This gear turns the drive through 90 degrees in a small servo gearbox and sits on its output shaft. Measures in mm, z = 0 where the two axes cross.

1. Mating pinion: 12 teeth, outer module 1.85, pressure angle 20 degrees, right-hand spiral of 25 degrees, pitch cone 16.31 degrees, face 11, addendum 1.1 and dedendum 0.8 modules, profile shift +0.25.
2. Shaft: 32 seat with a press fit of 0.04, key 6 x 6 x 16 sunk 3.5. A shaft collar bears at z = -1 and a spacer at z = -19.
3. Chamber: floor at z = -21.5, walls 40 from the axis.
4. Load: 45 N m in both directions at starts, 13 N m at 358 rpm continuously.
5. Total backlash 0.16 at the outer pitch circle. Running in oil.
6. Quantity: 6,000 a year.

The pinion's cone angle fixes the tooth count: 12 / tan 16.31 = 41. The spiral is left-handed to match. At the mean radius of 32.7 mm, 45 N m is 1,380 N on an 11 mm face, so I take 16MnCr5, case-hardened.

The blank is turned from a slug and its keyway broached. The teeth are milled gap by gap on a five-axis machine, with a ball-nosed end mill of 1 mm. A bevel gear cutter head is quicker but can't be used: the hub's edge stands 6.9 mm above the extended root cone, and the head would cut into it. The teeth are then hardened and smoothed in a vibrator, and the bore is ground. The pinion is shifted by +0.25, so the wheel takes -0.25, with an addendum of 0.6 and a dedendum of 1.3 modules. Half the backlash, 0.08 mm, is cut here. The roots have fillets of up to 0.75 mm.

A 44 mm hub reaches up to the shaft's collar and leaves 3.2 mm over the keyway. If the press fit gave nothing, the key's flank would carry 2,810 N on about 25 mm2, or 112 MPa. The rim is 76.5 mm across and clears the chamber.

The model, in FreeCAD:

```python
"""Bevel wheel."""

import math
import FreeCAD as App
import Part
from FreeCAD import Vector

LEAD_IN, KEYWAY_CORNER = 0.5, 0.5
WHEEL_SEAT = 32
WHEEL_HUB = (-19, -1)
WHEEL_HUB_D = 44
WHEEL_KEY = (6, 16, 3.5)
PRESSURE_ANGLE = 20
BEVEL_MODULE, BEVEL_FACE, SPIRAL, BEVEL_BACKLASH = 1.85, 11, 25, 0.08      # backlash of each gear
BEVEL_FILLET = 0.75      # at the roots, which are full round at the toe
BEVEL_PINION = dict(teeth=12, mate=41, addendum=1.1, dedendum=0.8, shift=0.25, hand=-1, crowning=0.025)      # crowning: off each flank at toe and heel
BEVEL_WHEEL = dict(teeth=41, mate=12, addendum=0.6, dedendum=1.3, shift=-0.25, hand=1, crowning=0)
CONE = BEVEL_MODULE / 2 * math.hypot(BEVEL_PINION["teeth"], BEVEL_WHEEL["teeth"])


def tan(angle):
    return math.tan(math.radians(angle))


def hub_keyway_top(key, shaft):
    return shaft / 2 - key[2] + key[0] + 0.3


def hub_keyway(key, shaft, low):
    """The keyway's cutter, from z = low up to 0."""
    top = hub_keyway_top(key, shaft)
    box = Part.makeBox(top, key[0], -low, Vector(0, -key[0] / 2, low))
    return box.makeFillet(KEYWAY_CORNER, [e for e in box.Edges if e.BoundBox.ZLength > 1])


def bevel_cones(gear):
    """Root, pitch and tip cone angles, in radians. The apex is the origin and the gear lies below it."""
    pitch = math.atan2(gear["teeth"], gear["mate"])
    return pitch - math.atan(gear["dedendum"] * BEVEL_MODULE / CONE), pitch, pitch + math.atan(gear["addendum"] * BEVEL_MODULE / CONE)


def bevel_flank(gear, cone, distance, side):
    """A point of the tooth gap on the +y side: a spherical involute on a spiral. Side 0 is the gap's middle, 1 and -1 are its flanks."""
    pitch = bevel_cones(gear)[1]
    base = math.asin(math.sin(pitch) * math.cos(math.radians(PRESSURE_ANGLE)))
    involute = lambda a: math.acos(math.cos(a) / math.cos(base)) / math.sin(base) - math.acos(math.tan(base) / math.tan(a)) if a > base else 0.6 * (a - base)
    half = (math.pi / 2 - 2 * gear["shift"] * tan(PRESSURE_ANGLE) + BEVEL_BACKLASH / BEVEL_MODULE) / gear["teeth"] + involute(cone) - involute(pitch)
    half += gear["crowning"] * (2 * (CONE - distance) / BEVEL_FACE - 1) ** 2 / (distance * math.sin(pitch))
    turn = math.pi / 2 + side * half + gear["hand"] * tan(SPIRAL) * math.log(distance / (CONE - BEVEL_FACE / 2)) / math.sin(pitch)
    return Vector(math.sin(cone) * math.cos(turn), math.sin(cone) * math.sin(turn), -math.cos(cone)) * distance


def spline(points):
    curve = Part.BSplineCurve()
    curve.interpolate(Points=points, Parameters=[float(k) for k in range(len(points))])
    return curve.toShape()


def tangent_arc(start, tangent, end):
    """An arc from start, where it runs along tangent, to end."""
    chord = end - start
    middle = tangent / tangent.Length + chord / chord.Length
    return Part.Arc(start, start + middle * (chord.Length / middle.Length ** 2), end).toShape()


def bevel_gap(gear):
    """One tooth gap with its root fillets, lofted through five flat sections from toe to heel."""
    root, pitch, tip = bevel_cones(gear)
    sections = []
    for distance in (CONE - BEVEL_FACE - 1 + (BEVEL_FACE + 2) * k / 4 for k in range(5)):
        normal = bevel_flank(gear, pitch, distance, 0) / distance

        def flat(cone, side):
            point = bevel_flank(gear, cone, distance, side)
            point = bevel_flank(gear, cone, distance ** 2 / point.dot(normal), side)
            return point * (distance / point.dot(normal))

        corners = flat(root, 1), flat(root, -1)
        width = (corners[1] - corners[0]).Length
        foot = root + min(BEVEL_FILLET * tan(45 - PRESSURE_ANGLE / 2) / math.cos(math.radians(SPIRAL)), 0.44 * width) / distance      # where fillet and flank meet
        left, right = ([flat(foot + (tip - foot) * k / 6.7, side) for k in range(8)] for side in (1, -1))
        over = [point + (left[-1] + right[-1] - left[0] - right[0]) * 0.1 for point in (left[-1], right[-1])]
        along = (corners[1] - corners[0]) * ((left[0] - corners[0]).Length / width)
        floor = corners[0] + along, corners[1] - along
        sections.append(Part.Wire([
            spline(left),
            Part.LineSegment(left[-1], over[0]).toShape(),
            Part.LineSegment(over[0], over[1]).toShape(),
            Part.LineSegment(over[1], right[-1]).toShape(),
            spline(right[::-1]),
            tangent_arc(floor[1], along, right[0]),
            Part.LineSegment(floor[0], floor[1]).toShape(),
            tangent_arc(floor[0], -along, left[0]),
        ]))
    return Part.makeLoft(sections, True, False, False, 8)


def bevel_corner(gear, cone, distance):
    """Radius and height at which a cone meets the toe or heel face of the blank."""
    slant = distance / math.cos(cone - bevel_cones(gear)[1])
    return slant * math.sin(cone), -slant * math.cos(cone)


def bevel_wheel_profile():
    """Half a section through the z axis, with a fillet of radius 1 between toe and hub."""
    (root, _, tip), (low, high) = bevel_cones(BEVEL_WHEEL), WHEEL_HUB
    bore, hub = WHEEL_SEAT / 2, WHEEL_HUB_D / 2
    toe, heel = bevel_corner(BEVEL_WHEEL, root - 0.03, CONE - BEVEL_FACE), bevel_corner(BEVEL_WHEEL, root - 0.06, CONE)
    corners = [(hub, toe[1] + 1), (hub, high - 0.5), (hub - 0.5, high), (bore + LEAD_IN, high), (bore, high - LEAD_IN), (bore, low + LEAD_IN),
               (bore + LEAD_IN, low), (heel[0] - 2, low), (heel[0], low + 2), heel, bevel_corner(BEVEL_WHEEL, tip, CONE), bevel_corner(BEVEL_WHEEL, tip, CONE - BEVEL_FACE),
               toe, (hub + 1, toe[1])]
    points = [Vector(radius, 0, z) for radius, z in corners]
    middle = Vector(hub + 1 - math.sqrt(0.5), 0, toe[1] + 1 - math.sqrt(0.5))
    fillet = Part.Arc(points[-1], middle, points[0]).toShape()
    return Part.Face(Part.Wire(Part.makePolygon(points).Edges + [fillet]))


wheel = bevel_wheel_profile().revolve(Vector(0, 0, 0), Vector(0, 0, 1), 360)
gap = bevel_gap(BEVEL_WHEEL)
wheel = wheel.cut([gap.rotated(Vector(0, 0, 0), Vector(0, 0, 1), 360 * k / BEVEL_WHEEL["teeth"]) for k in range(BEVEL_WHEEL["teeth"])])
wheel = wheel.cut(hub_keyway(WHEEL_KEY, WHEEL_SEAT, WHEEL_HUB[0]))

result = wheel
Part.show(result)
```
